The rear wall of a welded lathe headstock holds the shaft's rear bearing housing and the drive. From the middle of the headstock's underside, it stands on a 280 mm wide foot 11.5 mm up, joins side plates 184 mm apart outside, and ends under a lid at 451 mm with M5 screws at 0 and ±65 mm. On its outer face come the housing (96 mm boss, 131 mm seat, six M6 on 113 mm) at 330 mm, M8 posts at ±55 mm, 138 and 210 mm up, an M8 x 1 (fine thread) switch at 196 mm, and a belt guard that laps the side edges from 120 mm up, with M5 screws there at 145, 270 and 396 mm and in the face at (±42, 442) and (±60, 107). The posts carry 7 kg, 170 mm out, and 840 N of belt pull, 30 mm out; ten a year.

Many threads and one accurate bore meet in this wall. I laser-cut it from 8 mm S235, which welds well and gives the posts' M8 studs nearly five turns of thread; the belt's 840 N is 210 N sideways on each post, or 6 N m at the wall. The M5 threads in the edges still have 1.5 mm of metal on each side. The wall is 184 mm wide where the guard laps it and flares to 274 mm at the foot for a long weld. The flare ends at 118 mm, just below the guard. Welding pulls the wall out of true, so the bore is cut with stock left in it. Afterwards it is bored to 96 mm, and a 131 mm seat is faced 1 mm deep.

The part in CadQuery (millimetres):

```python
"""Drive wall."""

import math
import cadquery as cq

BOTH = (-1, 1)
PITCH = {3: 0.5, 4: 0.7, 5: 0.8, 6: 1, 8: 1.25, 10: 1.5, 12: 1.75}
LEAD_IN = 0.5
A_BELT = dict(pitch=8, teeth=28, length=536, width=30, depth=3.4, land=0.69, back=1.9)  # HTD 8M
A_CENTRES = (A_BELT["length"] - A_BELT["pitch"] * A_BELT["teeth"]) / 2
A_DOG_R = 22
CENTRE_Z = 330
HEAD_W = 184
HEAD_H = 451
HEAD_FOOT_W = 280
HEAD_FOOT_PLATE, HEAD_FOOT_STOCK = 12, 0.5  # the underside is ground flat after welding
HEAD_FOOT_T = HEAD_FOOT_PLATE - HEAD_FOOT_STOCK
WALL_T = 8
DRIVE_FLARE_Z = 118
TOE_Z = 30
LID_XS = (-65, 0, 65)
FLANGE_D = 130
BOSS_D = 96
FLANGE_CIRCLE = 113
FLANGE_HOLES = [(FLANGE_CIRCLE / 2 * math.cos(math.radians(a)), FLANGE_CIRCLE / 2 * math.sin(math.radians(a))) for a in range(0, 360, 60)]
SPOT_D, SPOT_DEEP = FLANGE_D + 1, 1  # the housings' seats, faced after welding
A_GEAR_Z = CENTRE_Z - A_CENTRES
A_POSTS = [(a * 55, A_GEAR_Z + b * 36) for a in BOTH for b in BOTH]
GUARD_Z0 = 120
GUARD_SIDE_ZS = (145, 270, 396)
GUARD_TOP_SCREWS = [(-42, 442), (42, 442)]
GUARD_FLOOR_SCREWS = [(s * 60, GUARD_Z0 - 13) for s in BOTH]


def tap(body, plane, points, size, depth):
    """Blind threads, drilled three pitches deeper."""
    return (
        body.copyWorkplane(cq.Workplane(plane))
        .pushPoints(points)
        .hole(size, depth)
        .pushPoints(points)
        .hole(round(size - PITCH[size] + 0.001, 1), depth + 3 * PITCH[size])
    )


def headstock_wall(flare):
    """A wall's outline, flared toward the foot on both sides, with its bearing bore and its lid screws; its outer face on y = 0."""
    half = [(HEAD_FOOT_W / 2 - 3, HEAD_FOOT_T), (HEAD_FOOT_W / 2 - 3, TOE_Z), (HEAD_W / 2, flare), (HEAD_W / 2, HEAD_H)]
    body = (
        cq.Workplane("XZ")
        .polyline(half + [(-x, z) for x, z in half[::-1]])
        .close()
        .extrude(-WALL_T)
        .pushPoints([(0, CENTRE_Z)])
        .cboreHole(BOSS_D, SPOT_D, SPOT_DEEP)
        .edges(cq.selectors.RadiusNthSelector(0))
        .edges("<Y")
        .chamfer(LEAD_IN)
        .pushPoints([(x, CENTRE_Z + z) for x, z in FLANGE_HOLES])
        .hole(6)
    )
    top = cq.Plane(origin=(0, WALL_T / 2, HEAD_H), xDir=(1, 0, 0), normal=(0, 0, 1))
    return tap(body, top, [(x, 0) for x in LID_XS], 5, 11)


wall = (
    headstock_wall(DRIVE_FLARE_Z)
    .copyWorkplane(cq.Workplane("XZ"))
    .pushPoints(A_POSTS + [(0, A_GEAR_Z + A_DOG_R)])
    .hole(8)
    .pushPoints(GUARD_TOP_SCREWS + GUARD_FLOOR_SCREWS)
    .hole(5)
)
for s in BOTH:
    side = cq.Plane(origin=(s * HEAD_W / 2, WALL_T / 2, 0), xDir=(0, s, 0), normal=(s, 0, 0))
    wall = tap(wall, side, [(0, z) for z in GUARD_SIDE_ZS], 5, 12)

result = wall
```
